This body joins a welding robot's tilting axis x to its torch axis z, crossing at the datum. At x = −78 mm it meets a reducer output: 76 mm pilot, six M4 on a 57 mm circle, one 4 mm pin, and a 24 × 6 mm shaft bearing inside. An upright shaft at x = −56 runs in bearings of 24 × 6 mm from z = 48 up and 22 × 6 mm from z = −66 up, under a cap (z = 65, two M3 on 35 mm). At z = −97 a ring fits with six M5 on 108 mm and two 4 mm pins on 106 mm. A 90 mm reducer body rises through it to z = −85.5; greased gears of 78 and 38 mm reach z = −71. A 40 mm sleeve on z admits a 30 mm cable from above. Peak torque is 66 N m, amid spatter. 600 yearly.

The cable comes down the torch axis from above, so the structure above the gear housing stands to one side. A back plate 19 mm thick takes the tilting reducer, a 46 mm tube beside it houses the upright shaft, and a round housing of 124 mm hangs below. Sand-cast A356-T6 makes this in one light piece, and milling then bores every seat in true relation.

A 90 mm bore, 29 mm deep, both centres the torch reducer and forms the large gear's room. A 40 mm pocket beside it clears the pinion by 1 mm. The roof above holds the sleeve over 11 mm of length.

The lower bearing's seat is 0.5 mm deeper than its bearing needs, so the shaft's parts set its height and the casting does not. The tube's sides are cut back for the M4 heads. Tube and gear room each have an M8 × 1 plug for grease.

CAD program (build123d, mm):

```python
"""Wrist body."""

import functools
import math
from typing import NamedTuple
from build123d import *

DRAFT, CAST_EDGE = 1, 3  # of the sand castings
GRIP = 0.01
LEAD = 0.5  # lead-in chamfer of seats and pilots
PITCH = {3: 0.5, 4: 0.7, 5: 0.8, 6: 1, 8: 1.25, 10: 1.5, 12: 1.75, 16: 2}
CLEAR = {3: 3.4, 4: 4.5, 5: 5.5, 6: 6.6, 8: 9, 10: 11, 12: 13.5, 16: 18}
SINK = {3: 6, 4: 7.5, 5: 9.5, 6: 11, 8: 15, 10: 18, 12: 20}  # counterbores


def polar(r, angle):
    return r * math.cos(math.radians(angle)), r * math.sin(math.radians(angle))


def circle_of(d, count, start=0):
    return [polar(d / 2, start + 360 * k / count) for k in range(count)]


def facing(way, *origin):
    """A plane that looks along a signed axis. Its x is the next axis in turn: y for X, z for Y, x for Z."""
    axis, sign = "XYZ".index(way[1]), 1 if way[0] == "+" else -1
    return Plane(origin, x_dir=[k == (axis + 1) % 3 for k in range(3)], z_dir=[sign * (k == axis) for k in range(3)])


class Holes(NamedTuple):
    """Holes that enter the plane at its points. Kind: drill, tap, ream or flat (flat-bottomed). Sink: a counterbore's diameter and depth. Mouth: the chamfer where they enter."""
    plane: Plane
    points: list
    d: float
    depth: float
    kind: str = "drill"
    sink: tuple = (0, 0)
    through: bool = False
    fine: float = 0
    mouth: float = 0

    @property
    def pitch(self):
        return self.fine or PITCH[self.d]

    def seats(self, lift=0):
        """Where screw heads bear: in the counterbores, or lifted by what they clamp."""
        return [self.plane.location * Pos(u, v, lift - self.sink[1]) for u, v in self.points]

    def threads(self):
        return [{"male": False, "d": self.d, "pitch": self.pitch, "from": list(a.position), "to": list(b.position)} for a, b in zip(self.seats(), self.seats(-self.depth))]

    @property
    def drilled(self):
        """Diameter and full depth of the drill that goes first."""
        if self.kind == "tap":
            return round((self.d - self.pitch) * 20 + 0.01) / 20, self.depth + 3 * self.pitch
        return (self.d - 0.2, self.depth + 1) if self.kind == "ream" else (self.d, self.depth)


def screw_holes(plane, points, size, depth, sunk=0):
    return Holes(plane, points, CLEAR[size], depth, "drill", (SINK[size], sunk) if sunk else (0, 0), True)


def dowel_hole(plane, points, dowel, kind="ream"):
    return Holes(plane, points, dowel[0], dowel[1] / 2, kind)


def drill(*patterns):
    """Cuts hole patterns into the part being built."""
    for holes in patterns:
        first, reach = holes.drilled
        outline = [(0, 0), (holes.d / 2, 0), (holes.d / 2, -holes.depth), (0, -holes.depth)]
        if not holes.through and holes.kind != "flat":
            outline[3:] = [(first / 2, -holes.depth), (first / 2, -reach)] * (first < holes.d) + [(0, -reach - first / 2 * math.tan(math.radians(20)))]
        if holes.sink[0]:
            outline[1:2] = [(holes.sink[0] / 2, 0), (holes.sink[0] / 2, -holes.sink[1]), (holes.d / 2, -holes.sink[1])]
        if holes.mouth:
            outline[1:2] = [(outline[1][0] + holes.mouth, 0), (outline[1][0], -holes.mouth)]
        with Locations(*[holes.plane.location * Pos(u, v) for u, v in holes.points]):
            add(turned(outline), mode=Mode.SUBTRACT)


class Seat(NamedTuple):
    """A bored seat that enters the plane at its origin."""
    plane: Plane
    d: float
    depth: float


def bore(*seats):
    """Cuts seats, each with its lead-in, into the part being built."""
    for plane, d, depth in seats:
        add(turned([(0, 0), (d / 2 + LEAD, 0), (d / 2, -LEAD), (d / 2, -depth), (0, -depth)], plane), mode=Mode.SUBTRACT)


def outline_of(points, plane=Plane.XY):
    """A sketch through corners (u, v), or (u, v, radius) where one is rounded."""
    with BuildSketch(plane) as sketch:
        twice_area = sum(a[0] * b[1] - a[1] * b[0] for a, b in zip(points, [*points[1:], points[0]]))
        Polygon(*[p[:2] for p in (points if twice_area > 0 else points[::-1])], align=None)
        for u, v, radius in (p for p in points if len(p) == 3):
            fillet(sketch.vertices().sort_by_distance((u, v))[0], radius)
    return sketch.sketch


def turned(points, plane=Plane.XY):
    """The solid that a half section (radius, height) sweeps about the plane's normal."""
    with BuildPart() as solid:
        revolve(outline_of(points, Plane(plane.origin, x_dir=plane.x_dir, z_dir=-plane.y_dir)), Axis(plane.origin, plane.z_dir))
    return solid.part


def drafted(sketch, ahead, behind=0, draft=DRAFT):
    """A sketch on the parting, extruded with draft along its normal and against it."""
    face = sketch.face()
    with BuildPart() as solid:
        for start, length in ((face, ahead), (-face, behind)):
            if length:
                add(Solid.extrude_taper(start, start.normal_at() * length, draft))
    return solid.part


def edges_between(part, first, second):
    """The edges where faces of two kinds meet."""
    others = {edge for face in part.faces() if second(face) and not first(face) for edge in face.edges()}
    return [edge for face in part.faces() if first(face) for edge in face.edges() if edge in others]


class Wave(NamedTuple):
    """Closed hollow strain wave unit with a crossed roller bearing. Its flange seats on z = 0, the output looks to +z."""
    flange_d: float
    flange: float
    pcd: float
    screw: int
    body: float
    depth: float
    out: float
    bore: float
    output: float
    output_pcd: float
    output_screw: int
    input_d: float
    input_pcd: float
    input_screw: int
    input_end: float


WAVE_J5 = Wave(115, 9, 102, 4, 90, 27.5, 21, 29, 76, 57, 4, 42, 35.5, 3, 34.5)
WAVE_J6 = WAVE_J5._replace(flange_d=124, flange=11, pcd=112, screw=6, bore=41, output_pcd=66, input_d=54, input_pcd=47.5)  # the large-bore series, for the torch's lead
WAVE_RECESS = 2
WAVE_DOWEL = (4, 12)


def wave_dowel_point(w, clock=0):
    return [polar(w.output_pcd / 2, 105 + clock)]


def mirrored(points):
    """Points of a plane, as seen from its other side."""
    return [(u, -v) for u, v in points]


J5_OUTPUT_X = -78
WRIST_R, WRIST_BACK, WRIST_INNER = 64, -80, -61
J6_R = 62
J6_TOP = -60
J6_UNDER = -97
TUBE_R = 23
TUBE_TOP = 65
GEAR_MODULE = 1
PINION_TEETH = 36
WHEEL_TEETH = 76
UPRIGHT_X = -GEAR_MODULE * (PINION_TEETH + WHEEL_TEETH) / 2
BEARING_6901 = (12, 24, 6)
BEARING_6900 = (10, 22, 6)
GEAR_ROOF, TOP_BEARING_Z, LOW_BEARING_Z, SLEEVE_D = -68, 48, -66, 40
NOTCH_Y, NOTCH_LENGTH = 20.5, 50  # the tube's sides are cut back for the screw heads
WRIST_UNDER, TUBE_END = facing("-Z", 0, 0, J6_UNDER), facing("+Z", UPRIGHT_X, 0, TUBE_TOP)
WRIST_SEAT = Seat(facing("-X", WRIST_BACK, 0, 0), WAVE_J5.output, WAVE_RECESS)
CROSS_SEAT = Seat(facing("-X", J5_OUTPUT_X, 0, 0), BEARING_6901[1] - GRIP, BEARING_6901[2])
CROSS_WAY = Holes(CROSS_SEAT.plane, [(0, 0)], 22, UPRIGHT_X - J5_OUTPUT_X, "flat")
WRIST_SCREWS = screw_holes(facing("+X", WRIST_INNER, 0, 0), [polar(WAVE_J5.output_pcd / 2, a) for a in (-30, 0, 30, 150, 180, 210)], WAVE_J5.output_screw, WRIST_INNER - J5_OUTPUT_X, 4)
WRIST_DOWEL = dowel_hole(CROSS_SEAT.plane, mirrored(wave_dowel_point(WAVE_J5)), WAVE_DOWEL)
TOP_SEAT = Seat(TUBE_END, BEARING_6901[1] - GRIP, TUBE_TOP - TOP_BEARING_Z)
TUBE_WAY = Holes(TUBE_END, [(0, 0)], 22, TUBE_TOP + 16, "flat")
CAP_TAPS = Holes(TUBE_END, circle_of(35, 2, 90), 3, 8, "tap")
GEAR_SEAT = Seat(WRIST_UNDER, WAVE_J6.body, GEAR_ROOF - J6_UNDER)
PINION_ROOM = Seat(facing("-Z", UPRIGHT_X, 0, J6_UNDER), 40, GEAR_ROOF - J6_UNDER)
LOW_SEAT = Seat(facing("-Z", UPRIGHT_X, 0, GEAR_ROOF), BEARING_6900[1] - GRIP, LOW_BEARING_Z + BEARING_6900[2] + 0.5 - GEAR_ROOF)  # deeper than its bearing, which the shaft's parts locate
SHAFT_WAY = Holes(LOW_SEAT.plane, [(0, 0)], 19, -GEAR_ROOF - 14, "drill", through=True)
SLEEVE_SEAT = Seat(facing("-Z", 0, 0, GEAR_ROOF), SLEEVE_D, J6_TOP + 5 - GEAR_ROOF)
RING_POINTS = [polar(54, a) for a in (15, 75, 135, -135, -75, -15)]
RING_TAPS = Holes(WRIST_UNDER, RING_POINTS, 5, 12, "tap")
RING_DOWELS = dowel_hole(WRIST_UNDER, [polar(53, a) for a in (105, -45)], WAVE_DOWEL)
WRIST_PLUGS = [Holes(Plane((x + polar(r, a)[0], polar(r, a)[1], z), x_dir=(0, 0, 1), z_dir=(*polar(1, a), 0)), [(0, 0)], 8, r - inner / 2 + 1, "tap", through=True, fine=1)
               for x, r, inner, a, z in ((UPRIGHT_X, TUBE_R, TUBE_WAY.d, 50, 37), (0, J6_R, GEAR_SEAT.d, 90, -77))]


@functools.cache
def wrist_skin():
    side = [(WRIST_BACK, WRIST_R + 6), (WRIST_BACK, J6_UNDER - 1.5, 5), (-10, J6_UNDER - 1.5), (-10, J6_TOP - 1), (WRIST_INNER + 0.5, J6_TOP + 6, 56), (WRIST_INNER + 0.5, WRIST_R + 6)]
    with BuildPart() as skin:
        with BuildSketch(Plane.YZ.offset(WRIST_BACK)):
            with BuildLine():
                ThreePointArc((WRIST_R, 0), (0, WRIST_R), (-WRIST_R, 0))
                Polyline((-WRIST_R, 0), (2 - J6_R, J6_UNDER), (J6_R - 2, J6_UNDER), (WRIST_R, 0))
            make_face()
        extrude(amount=-WRIST_BACK)
        add(drafted(outline_of(side, Plane.XZ), WRIST_R + 2, WRIST_R + 2), mode=Mode.INTERSECT)
        fillet(edges_between(skin.part, lambda f: f.normal_at().X > 0.3 and f.center().X < -15, lambda f: abs(f.normal_at().X) < 1e-3), CAST_EDGE)
        add(turned([(0, J6_UNDER), (J6_R, J6_UNDER), (J6_R, J6_TOP - 2, 3), (37, J6_TOP), (36, J6_TOP + 2, 1), (0, J6_TOP + 5)]))
        add(turned([(0, 0), (TUBE_R, 0, 1.5), (TUBE_R, J6_TOP - 5 - TUBE_TOP), (0, J6_TOP - 5 - TUBE_TOP)], TUBE_END))
    return skin.part


def screw_notches():
    with BuildSketch(WRIST_SCREWS.plane) as notches, Locations((NOTCH_Y + 8, 0), (-NOTCH_Y - 8, 0)):
        RectangleRounded(16, NOTCH_LENGTH, 5.5)
    return notches.sketch


with BuildPart() as wrist:
    add(wrist_skin())
    extrude(screw_notches(), amount=30, mode=Mode.SUBTRACT)
    bore(WRIST_SEAT, CROSS_SEAT, TOP_SEAT, GEAR_SEAT, PINION_ROOM, LOW_SEAT, SLEEVE_SEAT)
    drill(CROSS_WAY, TUBE_WAY, SHAFT_WAY, WRIST_SCREWS, WRIST_DOWEL, CAP_TAPS, RING_TAPS, RING_DOWELS, *WRIST_PLUGS)

result = wrist.part
```
